The lift of a driverless pallet truck passes through an opening in the body's rear wall. Behind that opening, further forward, are 48 V electrics. This part keeps hands and loose objects away from them. Measure y from the truck's front, z from the floor and x from its centre line, in mm.

- The opening spans x = ±262 and reaches up to z = 750, in a wall whose front face is at y = 638.
- The electrics stand on a shelf at z = 660 that ends at y = 590.
- Two 10 thick uprights at x = ±240 end at y = 600. Each has M5 threads in its rear edge at z = 715 and 760. Their spacing strays 3 each way.
- The lifting frame comes as near as y = 611, within x = ±245 and up to z = 720.
- Yearly need: 20.

Only 11 mm lie between the uprights' rear edges and the moving frame, so the barrier has to be thin there. A 2 mm DC01 sheet leaves about 9 mm, enough for low screw heads on washers.

The sheet is 528 mm wide and runs from 600 to 786 mm high. It starts 60 mm below the shelf's top, which blocks the way up past the shelf's edge. A flange along the top and one at each side reach back to y = 635, 3 mm short of the rear wall, so nobody can reach round the plate. The side flanges stand just outside the opening and leave the lift its full width. The bottom has no flange, as the lifting frame rises there.

Laser cutting and three folds need no tooling. The four fixing holes are 12 x 5.5 mm cross slots that absorb the uprights' 3 mm. Powder coat finishes it.

CAD program (CadQuery, mm):

```python
"""Rear guard."""

import cadquery as cq

BACK = 640
SKIN = 2
REAR_OPENING = (262, 750)
GUARD_Z = (600, 786)
COVER_SLOT = 12  # the welded frame's width strays 3 each way
PLATE = 10
TOWER_X = 235
TOWER_REAR = 600
CLEAR = {3: 3.4, 4: 4.5, 5: 5.5, 6: 6.6, 8: 9, 10: 11}  # ISO 273

GUARD_SEATS = [(side * (TOWER_X + PLATE / 2), z) for side in (1, -1) for z in (715, 760)]

half, lip, (foot, top) = REAR_OPENING[0] + SKIN, BACK - SKIN - 3, GUARD_Z
seam = 0.6
r = SKIN  # inner bend radius
bend = SKIN + r
gap = SKIN + seam / 2
depth = lip - TOWER_REAR
height = top - foot
LOW = (True, False, False)


def block(width, depth, height, x, y, z):
    """A block centred on x, that starts at y and z."""
    return cq.Workplane("XY", origin=(x, y, z)).box(width, depth, height, centered=LOW)


# the front with its bends to the side walls
sides = (
    block(2 * half, depth, height - bend, 0, TOWER_REAR, foot)
    .edges("|Z and <Y").fillet(bend)
    .cut(
        block(2 * (half - SKIN), depth, height - bend, 0, TOWER_REAR + SKIN, foot)
        .edges("|Z and <Y").fillet(r)
    )
)

# the front with its bend to the top wall
upper = (
    block(2 * (half - bend), depth, height, 0, TOWER_REAR, foot)
    .edges("|X and <Y and >Z").fillet(bend)
    .cut(
        block(2 * (half - bend), depth, height - SKIN, 0, TOWER_REAR + SKIN, foot)
        .edges("|X and <Y and >Z").fillet(r)
    )
)

guard = sides.union(upper)

# the walls reach past the bends, up to the seams
guard = guard.union(block(2 * (half - gap), depth - bend, SKIN, 0, TOWER_REAR + bend, top - SKIN))
for x in (half - SKIN / 2, -half + SKIN / 2):
    guard = guard.union(block(SKIN, depth - bend, height - gap, x, TOWER_REAR + bend, foot))

slots = (
    cq.Workplane("XZ", origin=(0, TOWER_REAR, 0))
    .pushPoints(GUARD_SEATS)
    .slot2D(COVER_SLOT, CLEAR[5])
    .extrude(-SKIN)
)

result = guard.cut(slots)
```
